The outer end of a server power supply needs a panel that holds the fan, mains inlet and status lamp and guides the latch. From the case's bottom centre, x right and z up: the 40 mm fan is centred at (15.1, 20.1), with screws on a 32 mm square; the snap-in inlet needs a 27.2 x 19.8 mm window at (−18.8, 15.2); the lamp needs 4 mm at (−18, 32), with a spare hole of the same size at (−11, 32). A latch strip, 0.6 mm thick and 5.6 mm high, rests at (−32.6, 33.4). It is fitted from above, moves 8.5 mm right and must be stopped both ways. The case is 74 mm wide inside, its floor top at z 1. Right of x −5.3, floor and lid are cut away for the fan, which takes the full height of 40 mm. M3 screws come through its walls at z 6 and 33, 5.2 mm behind the face at left and 12 mm at right, and through floor and lid (underside z 39.2) at x −10.5, 5.1 mm back. The latch hook starts 11.5 mm back at left. Plugs push with 60 N. Yearly volume is 100,000.

Everything here is a hole or a flange, so one stamping of 1 mm galvanised steel does it. Flanges at both sides, the floor and the top carry six M3 threads in drawn collars, which give 2 mm of thread in 1 mm sheet. The left flange ends 8.6 mm back, clear of the latch hook. The right one runs to 15.4 mm, so that its screws sit behind the fan's front flange.

The grille has 21 openings of 6.4 mm at 7.6 mm pitch, about 51% of the fan's face. The corner openings give way to the fan's countersunk screws, and the openings beside them lose a corner.

The latch slot runs from x −32.9 to −23.8, so its ends stop the strip after 8.5 mm. It is open at the top for fitting, except for a 2.5 mm lip that keeps the resting strip down.

CAD program (CadQuery, mm):

```python
"""Front panel."""

import cadquery as cq

WIDTH = 76
HEIGHT = 40
FAN = 40
FILM = 0.1
BASE_T, PANEL_T, COVER_T = 1, 1, 0.8  # gauges
SIDE = WIDTH / 2
INSIDE = SIDE - BASE_T
RELIEF, CORNER = 1.2, 0.5
TAB_Y = (45.5, 55.5)
FAN_X = 15.1
FAN_Z = FILM + FAN / 2
FAN_HOLES = 32
BAY_X = FAN_X - FAN / 2 - 0.4
M3 = 3
COLLAR = 1
FAN_CSK = 5.6
FAN_CSK_HOLE = 4.4
PANEL_SCREW_Z = (6, 33)
PANEL_SCREW_Y = {-1: 5.2, 1: 12}  # by side
COVER_SCREWS = ((-10.5, 5.1), (-32.7, sum(TAB_Y) / 2))
FLOOR_SCREW = COVER_SCREWS[0]  # takes the push of the cord's plug from the panel into the floor
PANEL_HALF, PANEL_FLANGE_Z, PANEL_FLANGE_LAND = 34.8, (2.4, 38), 3.4  # flanges inside the walls
PANEL_TAB_WIDTH, PANEL_TAB_Y, NOTCH_X, NOTCH_Z = 8, 8.7, -21, 37
CELL, CELL_PITCH, CELL_CHAMFER = 6.4, 7.6, 3
INLET_X, INLET_Z, INLET_WINDOW = -18.8, 15.2, (27.2, 19.8)
LAMP_X, SPARE_X, LAMP_Z, LAMP_HOLE = -18, -11, 32, 4
LEAF_T = 0.6
LATCH_Z = 33.4
WINDOW_HEIGHT = 6.4
STEM_X = -32.6
LATCH_TRAVEL = 8.5
LIP = 2.5
TAB_Z = HEIGHT - COVER_T
BEND_IN, BEND_OUT = PANEL_T, 2 * PANEL_T  # radii of the bends
PANEL_TAB_X = (COVER_SCREWS[0][0] - PANEL_TAB_WIDTH / 2, COVER_SCREWS[0][0] + PANEL_TAB_WIDTH / 2)
SLOT_X = (STEM_X - LEAF_T / 2, STEM_X + LEAF_T / 2 + LATCH_TRAVEL)  # its ends stop the latch
SLOT_Z = (LATCH_Z - WINDOW_HEIGHT / 2, LATCH_Z + WINDOW_HEIGHT / 2)
FOOT_X, FOOT_Z = (RELIEF - PANEL_HALF, PANEL_TAB_X[1]), BASE_T + 2.2 * PANEL_T  # the flange on the floor
PANEL_FOOT = [(-PANEL_HALF, FOOT_Z), (BAY_X + 0.2, FOOT_Z), (BAY_X + 0.2, FILM), (PANEL_HALF, FILM, CORNER)]  # x, z
PANEL_TOP = [
    (PANEL_HALF, HEIGHT, CORNER), (BAY_X + 0.1, HEIGHT, CORNER), (BAY_X + 0.1, NOTCH_Z), (PANEL_TAB_X[0] - RELIEF, NOTCH_Z, CORNER),
    (PANEL_TAB_X[0] - RELIEF, TAB_Z, CORNER), (NOTCH_X, TAB_Z, CORNER), (NOTCH_X, NOTCH_Z, CORNER), (SLOT_X[1], NOTCH_Z, CORNER),
    (SLOT_X[1], SLOT_Z[0], 0.2), (SLOT_X[0], SLOT_Z[0], 0.2), (SLOT_X[0], SLOT_Z[1], 0.2), (SLOT_X[0] + LIP, SLOT_Z[1], CORNER),
    (SLOT_X[0] + LIP, TAB_Z, CORNER), (-PANEL_HALF, TAB_Z, CORNER)]
# Sections of the bent sheet: the side flanges in x, y; the tabs in y, z
SIDE_FLANGES = [
    (-INSIDE, PANEL_SCREW_Y[-1] + PANEL_FLANGE_LAND), (-INSIDE, 0, BEND_OUT),
    (INSIDE, 0, BEND_OUT), (INSIDE, PANEL_SCREW_Y[1] + PANEL_FLANGE_LAND),
    (INSIDE - PANEL_T, PANEL_SCREW_Y[1] + PANEL_FLANGE_LAND), (INSIDE - PANEL_T, PANEL_T, BEND_IN),
    (PANEL_T - INSIDE, PANEL_T, BEND_IN), (PANEL_T - INSIDE, PANEL_SCREW_Y[-1] + PANEL_FLANGE_LAND)]
FLOOR_TAB = [
    (0, FOOT_Z), (0, BASE_T, BEND_OUT), (PANEL_TAB_Y, BASE_T),
    (PANEL_TAB_Y, BASE_T + PANEL_T), (PANEL_T, BASE_T + PANEL_T, BEND_IN), (PANEL_T, FOOT_Z)]
COVER_TAB = [
    (0, NOTCH_Z), (PANEL_T, NOTCH_Z), (PANEL_T, TAB_Z - PANEL_T, BEND_IN),
    (PANEL_TAB_Y, TAB_Z - PANEL_T), (PANEL_TAB_Y, TAB_Z), (0, TAB_Z, BEND_OUT)]
FAN_SCREWS = [(FAN_X + i * FAN_HOLES / 2, FAN_Z + k * FAN_HOLES / 2) for i in (-1, 1) for k in (-1, 1)]


def grille_cell(i, k):
    """One opening of the fan grille; those beside a fan screw have their outer corner cut off."""
    corners = []
    for u, v in ((-1, -1), (1, -1), (1, 1), (-1, 1)):
        x, z = FAN_X + i * CELL_PITCH + u * CELL / 2, FAN_Z + k * CELL_PITCH + v * CELL / 2
        if abs(i * k) == 2 and u * i > 0 and v * k > 0:
            cut = [(x, z - v * CELL_CHAMFER, CORNER), (x - u * CELL_CHAMFER, z, CORNER)]
            corners += cut if u == v else cut[::-1]
        else:
            corners.append((x, z, CORNER))
    return corners


GRILLE = {(i, k): grille_cell(i, k) for i in range(-2, 3) for k in range(-2, 3) if abs(i * k) < 4}


def outline(corners):
    """A polygon; corners with a third number are rounded to that radius."""
    sketch = cq.Sketch().polygon([c[:2] for c in corners + corners[:1]])
    for u, v, radius in (c for c in corners if len(c) == 3):
        sketch = sketch.reset().vertices(cq.selectors.NearestToPointSelector((u, v, 0))).fillet(radius)
    return sketch.reset()


def across(y, x=0, z=0):
    """The x, z plane at y; it extrudes toward the front."""
    return cq.Workplane("XZ", origin=(x, y, z))


# Side flanges
flange_height = PANEL_FLANGE_Z[1] - PANEL_FLANGE_Z[0]
flanges = (
    cq.Workplane("XY", origin=(0, 0, PANEL_FLANGE_Z[0]))
    .placeSketch(outline(SIDE_FLANGES))
    .extrude(flange_height)
    .cut(
        cq.Workplane("XY", origin=(0, 0, PANEL_FLANGE_Z[0]))
        .rect(2 * PANEL_HALF, 2 * PANEL_T)
        .extrude(flange_height)
    )
)

# Front sheet with its openings
grille = across(PANEL_T).placeSketch(*[outline(cell) for cell in GRILLE.values()]).extrude(PANEL_T)
inlet = across(PANEL_T, INLET_X, INLET_Z).rect(*INLET_WINDOW).extrude(PANEL_T).edges("|Y").fillet(CORNER)
lamps = across(PANEL_T).pushPoints([(LAMP_X, LAMP_Z), (SPARE_X, LAMP_Z)]).circle(LAMP_HOLE / 2).extrude(PANEL_T)
panel = (
    across(PANEL_T)
    .placeSketch(outline(PANEL_FOOT + PANEL_TOP))
    .extrude(PANEL_T)
    .cut(grille)
    .cut(inlet)
    .cut(lamps)
    .union(flanges)
)

# Tabs on the floor and under the cover
for (left, right), section in ((FOOT_X, FLOOR_TAB), (PANEL_TAB_X, COVER_TAB)):
    panel = panel.union(
        cq.Workplane("YZ", origin=(left, 0, 0)).placeSketch(outline(section)).extrude(right - left)
    )

# Fan screws
panel = panel.copyWorkplane(across(0)).pushPoints(FAN_SCREWS).cskHole(FAN_CSK_HOLE, FAN_CSK, 90, depth=PANEL_T)

# Drawn collars under the sheet's outer faces: place, outward direction
screws = [((*COVER_SCREWS[0], TAB_Z), (0, 0, 1)), ((*FLOOR_SCREW, BASE_T), (0, 0, -1))]
screws += [((side * INSIDE, y, z), (side, 0, 0)) for side, y in PANEL_SCREW_Y.items() for z in PANEL_SCREW_Z]
for place, outward in screws:
    plane = cq.Plane(origin=place, normal=outward)
    collar = cq.Workplane(plane).circle((M3 + PANEL_T) / 2).extrude(-(PANEL_T + COLLAR))
    bore = cq.Workplane(plane).circle(M3 / 2).extrude(-(PANEL_T + COLLAR))
    panel = panel.union(collar).cut(bore)

result = panel
```
